This part holds a robot vacuum's left drive wheel and its gears, and lets the wheel drop. Positions are rearward and up from the axle, depths outward from the inboard face. A 5 mm pivot pin is fixed at (-60, -3). The motor, with a 6.4 mm spigot and two M3 holes 17 mm apart, bolts on from inboard at (-47, 20). Two 2 mm gear pins stand at (-35.1, 6.1) and (-18.3, -1.1). The gears, up to 30.3 mm across, end 15.1 mm outward. A 1.6 mm cover closes them in from outboard, with three 2.2 × 6.5 mm thread-forming screws at (-19, 20), (-55.5, 7) and (18, 5). The axle runs in two 5 × 11 × 5 mm bearings, and the tyre's mid-plane is 11 mm inboard, in a hub with a 19 mm hollow. A 9 N spring hooks on at (-58, 40.5). A stop above (23, 31) takes up to 24 N at full lift, and a floor 9.5 mm below the datum ends the drop. Hair is everywhere. We need 60,000 a year.

Making the gear case itself the arm saves a separate lever and keeps the gear centres in one moulding. It is an ABS tub with 1.6 mm walls, 15.6 mm deep, so the gears end 0.5 mm below its rim.

A 15 mm tube reaches 14 mm inboard into the hub. Its end bearing spans 9 to 14 mm, so the tyre's mid-plane lies within it and the wheel does not overhang. The second bearing sits at the tube's root, and both are bonded in.

The stop finger is 8 mm thick and tapers to a tip of 2.2 mm radius. It is cored down to a 3 mm web so that it does not sink. Where it leaves the case it is about 10 mm high: 24 N × 18 mm on the web alone gives 8 MPa.

The spring pulls on a flat horn, 3 mm thick. The pivot and screw bores are cored from both ends and keep a short straight land in the middle, where the pin grips. The cover's screws reach 4.9 mm deep, 1.5 mm short of that land, and form their thread in the slight taper before it, where the bore is 1.73 to 1.63 mm wide.

CAD program (CadQuery, mm):

```python
"""Left arm case. The axle stands at (0, 35); x points rearward, y up, and z outward from the inboard face."""

import math
import cadquery as cq

THIN = 1.6
DRAFT, LAND = 0.6, 2.8
SMALL_PILOT = 1.7
SMALL_BOSS = 4.4
MODULE = 0.6
Z_PINION = 12
Z_WHEEL = 49
WHEEL_FACE = 3
GEAR_GAP = 0.5
STAGE = MODULE * (Z_PINION + Z_WHEEL) / 2
GEAR_PIN, PIN_FLOOR, GEAR_ROOM = 2, 0.55, 17.8
ARM_DEPTH = 15.6
MOTOR_SCREWS = 8.5
WHEEL_D = 70
AXLE = (0, WHEEL_D / 2)
PIVOT, WHEEL_MOTOR = (-60, 32), (-47, 55)
HORN = (-54, 75.5)
HORN_WIDTH = 7.5
TAIL = (23, 63.8)
TAIL_RADIUS = 2.2
TAIL_THICK = 8
ARM_SCREWS = [(-19, 55), (-55.5, 42), (18, 40)]


def polar(r, angle, centre=(0, 0)):
    return centre[0] + r * math.cos(math.radians(angle)), centre[1] + r * math.sin(math.radians(angle))


def bearing_to(a, b):
    return math.degrees(math.atan2(b[1] - a[1], b[0] - a[0]))


def circle_of(r, count, start=0, centre=(0, 0)):
    return [polar(r, start + 360 * k / count, centre) for k in range(count)]


def discs(points, d):
    return cq.Workplane("XY").pushPoints(points).circle(d / 2)


def disc(d, at=(0, 0)):
    return discs([at], d)


def wrap(circles, grow=0):
    """The outline of a band round circles (centre, radius), which are listed anticlockwise."""
    ring = [(c, r + grow) for c, r in circles]
    pairs = list(zip(ring, ring[1:] + ring[:1]))
    normals = [bearing_to(a, b) - math.degrees(math.acos((ra - rb) / math.dist(a, b))) for (a, ra), (b, rb) in pairs]
    outline = cq.Workplane("XY").moveTo(*polar(ring[0][1], normals[-1], ring[0][0]))
    for k, ((a, ra), (b, rb)) in enumerate(pairs):
        sweep = (normals[k] - normals[k - 1]) % 360
        middle, end = [polar(ra, normals[k - 1] + sweep * t, a) for t in (0.5, 1)]
        outline = outline.threePointArc(middle, end).lineTo(*polar(rb, normals[k], b))
    return outline.close()


def pad(outline, z0, z1, draft=DRAFT):
    """Extrudes an outline from z0 to z1; with draft it narrows toward z1."""
    return outline.extrude(z1 - z0, taper=draft).translate((0, 0, z0))


def plate(outline, z0, z1):
    return pad(outline, z0, z1, 0)


def waisted(body, points, d, z0, z1):
    """Long bores, cored from both ends toward a straight land in the middle."""
    low, high = (z0 + z1 - LAND) / 2, (z0 + z1 + LAND) / 2
    body = body.cut(plate(discs(points, d), low, high))
    for mouth, knee in ((z0, low), (z1, high)):
        mouth_d = d + 2 * abs(knee - mouth) * math.tan(math.radians(DRAFT))
        body = body.cut(pad(discs(points, mouth_d), mouth, knee))
    return body


ARM_LINE = bearing_to(AXLE, WHEEL_MOTOR)
ARM_SECOND = polar(STAGE, ARM_LINE + math.degrees(math.acos((math.dist(AXLE, WHEEL_MOTOR) - STAGE) / (2 * STAGE))), AXLE)
ARM_FIRST = polar(STAGE, ARM_LINE, ARM_SECOND)
ARM_MOTOR_TURN = bearing_to(WHEEL_MOTOR, ARM_FIRST) + 90
ARM_OUTLINE = [(AXLE, GEAR_ROOM), (WHEEL_MOTOR, 14), (PIVOT, 5.5), (ARM_SECOND, GEAR_ROOM)]
PLANES = [THIN + GEAR_GAP + k * (WHEEL_FACE + GEAR_GAP) for k in range(3)]  # where the three wheels of a train begin
HUB_BEARINGS = (-14, THIN - 5)


def make_left_arm_case():
    """The gear case is the swing arm."""
    finger = [((-6, 58), 7), (TAIL, TAIL_RADIUS)]
    horn = (
        cq.Workplane("XY")
        .box(HORN_WIDTH, HORN[1] + 4 - 48, 3, centered=False)
        .edges("|Z")
        .fillet(2)
        .translate((HORN[0] - HORN_WIDTH, 48, 0))
    )
    case = (
        pad(wrap(ARM_OUTLINE), 0, ARM_DEPTH)
        .union(horn)
        .union(pad(wrap(finger), 0, TAIL_THICK))
        .cut(pad(wrap([((-7.4, 59.6), 2.9), ((0.4, 56.6), 1.3), ((16, 62.4), 1)]), TAIL_THICK, 3, 2))
        .union(plate(wrap([((4, 46), 8), ((11, 58), 2)]), 0, 3))
        .cut(pad(wrap(ARM_OUTLINE, -THIN), ARM_DEPTH, THIN))
        .union(pad(disc(15, AXLE), 0, HUB_BEARINGS[0]))
        .union(pad(disc(10, PIVOT), THIN, ARM_DEPTH))
        .union(pad(discs(ARM_SCREWS, SMALL_BOSS + 0.2), 0, ARM_DEPTH))
    )
    for centre, top in zip((ARM_FIRST, ARM_SECOND), PLANES):
        case = case.union(pad(disc(5, centre), THIN, top - 0.2))
    for mouth, floor in ((HUB_BEARINGS[0], HUB_BEARINGS[0] + 5), (THIN, HUB_BEARINGS[1])):
        case = case.cut(pad(disc(11.16, AXLE), mouth, floor))  # bearing 685 is bonded in
    case = case.cut(pad(disc(9.8, AXLE), HUB_BEARINGS[1], HUB_BEARINGS[0], 1))
    case = waisted(case, [PIVOT], 4.94, 0, ARM_DEPTH)
    case = waisted(case, ARM_SCREWS, SMALL_PILOT - 0.1, 0, ARM_DEPTH)
    return (
        case.cut(plate(discs([ARM_FIRST, ARM_SECOND], GEAR_PIN + 0.04), PIN_FLOOR, ARM_DEPTH))
        .cut(plate(disc(6.5, WHEEL_MOTOR), 0, THIN))  # 370 motor face
        .cut(plate(discs(circle_of(MOTOR_SCREWS, 2, ARM_MOTOR_TURN, WHEEL_MOTOR), 3.2), 0, THIN))
        .cut(plate(disc(2.4, (HORN[0] - HORN_WIDTH / 2, HORN[1])), 0, 3))
    )


result = make_left_arm_case()
```
